A robot's vertical tool shaft needs a collar at each end of its travel. One pattern serves both places, two per robot, 2,400 a year.

- Shaft: 16 mm, with ball tracks that mustn't be marked.
- The lower collar meets a rubber buffer of 18 mm bore and 30 mm outside; the upper one meets a PTFE-faced steel washer, 18 by 32 mm, on a urethane buffer.
- At the top of the stroke the lower collar enters a 33 mm hole.
- Lower collar: up to 400 N along the shaft; in a wrong move, 4.3 kg arriving at 1,100 mm/s.
- Upper collar: about 2.6 kN when a falling load is caught. Here the shaft has a snap ring of 1.6 mm wire, 17.6 mm outside, with its middle 2.4 mm below the shaft's end. The collar must not come off over it, nor stand above the shaft's end.
- Bare in room air, near the product; fitted and removed with a hex key.

A set screw would mark the tracks, so the collar is slit and clamps all round with one M3 screw. It is turned from 303, which machines freely and needs no coating.

At 30 mm it covers the buffer and clears the 33 mm hole by 1.5 mm, except at the screw: the corner of its head stands 0.6 mm out of the rim, which leaves 0.9 mm. The 8 mm thickness leaves 1.1 mm on each side of the 5.8 mm seat for the screw's head.

Friction isn't trusted with the falling load. One face has a recess 17.8 mm wide and 3.2 deep, which hoops the snap ring and keeps it in its groove. The ring rests on the recess's floor, where 2.6 kN over π/4 x (17.6² - 16²) = 42 mm² averages about 60 MPa, and a little more with the ring's gap. The round wire first touches at the bore's edge and has to bed in there. With the ring there, the collar's top is flush with the shaft's end.

The lower collar has only the clamp against 400 N; its slip load is to be tested. A wrong move at full speed brings ½ x 4.3 x 1.1² = 2.6 J and may shift it; it is then set again.

The part in CadQuery (millimetres):

```python
"""Stop collar. A slit clamp collar; the screw crosses the slit along y."""

import cadquery as cq

CLEAR = {3: 3.4, 4: 4.5, 5: 5.5}
LEAD_IN = 0.5
QUILL_D = 16
COLLAR_D = 30
COLLAR_T = 8
COLLAR_SLIT = 1.5
COLLAR_SCREW_AT = 11.3
COLLAR_SEAT = 4
COLLAR_SINK = 5.8
COLLAR_RECESS_D = 17.8
COLLAR_RECESS = 3.2


collar = (
    cq.Workplane("XY")
    .cylinder(COLLAR_T, COLLAR_D / 2)
    .faces(">Z")
    .workplane()
    .hole(QUILL_D)
    .edges("%CIRCLE")
    .chamfer(LEAD_IN)
    .faces(">Z")
    .workplane()
    .circle(COLLAR_RECESS_D / 2)
    .cutBlind(-COLLAR_RECESS)
)

slit = cq.Workplane("XY").box(COLLAR_D, COLLAR_SLIT, COLLAR_T, centered=(False, True, True))

screw_axis = cq.Workplane("XZ", origin=(COLLAR_SCREW_AT, 0, 0))
thread = screw_axis.circle(1.5).extrude(COLLAR_D)
clearance = screw_axis.circle(CLEAR[3] / 2).extrude(-COLLAR_D)

# the head's seat, open to the rim
seat = (
    cq.Workplane("XZ", origin=(COLLAR_D / 2, COLLAR_SEAT, 0))
    .slot2D(2 * (COLLAR_D / 2 - COLLAR_SCREW_AT) + COLLAR_SINK, COLLAR_SINK)
    .extrude(-COLLAR_D)
)

result = collar.cut(slit).cut(thread).cut(clearance).cut(seat)
```
